The battery lid of an automatic truck is a folded tray of 2 mm sheet, held open by a 300 N gas spring. Design the anchor for the spring's upper end, inside the lid. The spring's pivot, an 8 mm shoulder screw with 11 mm of M6 thread, has its axis 15 mm below the roof's underside and square to the lid's long front wall.

A 5 mm spacer sits between anchor and spring, and it must bear on a face 14 mm in from that wall's inner side. As the lid opens, the push swings round relative to the roof. The air may carry some battery gas. One per truck, 80 a year.

The danger here is the 2 mm roof, which a 300 N push on a short weld would dent and work loose. So the anchor is a flat triangle standing on edge, 90 mm long where it meets the roof and narrowing to an 11 mm radius round the screw. The long foot spreads the push whichever way it points.

It is laser-cut from 8 mm S235. That thickness takes all 6 mm of thread that pass the spacer, and leaves 6 mm between the plate and the lid's wall. The threaded hole is 15 mm below the upper edge, so the spring's lever on the roof stays short. It is welded in before the lid is powder coated, along the spring's side and round both ends. No torch and little powder reaches the seam in the 6 mm gap by the wall, so after coating that seam gets a bead of acid-resistant sealer against the battery's fumes. No nut is needed in a place that a spanner hardly reaches.

The part in OpenSCAD (millimetres):

```openscad
// Stay lug. Hangs under the lid's roof and takes its gas spring
//
// The origin is on the screw's axis, in the face toward the lid's front wall; z is up.
// The roof's underside is at z = 15, the wall's inner side at y = -6, and the spacer bears on the face at y = 8.

$fn = 96;

BOX_FRONT_T = 8;
LID_TOP = 942;
THIN_T = 2;
STAY_TOP = [190, 925];
STAY_LUG_R = 11;

roof = LID_TOP - THIN_T - STAY_TOP[1];

module outline() {
    hull() {
        circle(STAY_LUG_R);
        for (x = [-45, 45])
            translate([x, roof - 3]) circle(3);
    }
}

rotate([90, 0, 0])
    translate([0, 0, -BOX_FRONT_T])
        linear_extrude(BOX_FRONT_T)
            difference() {
                outline();
                circle(d = 6);
            }
```
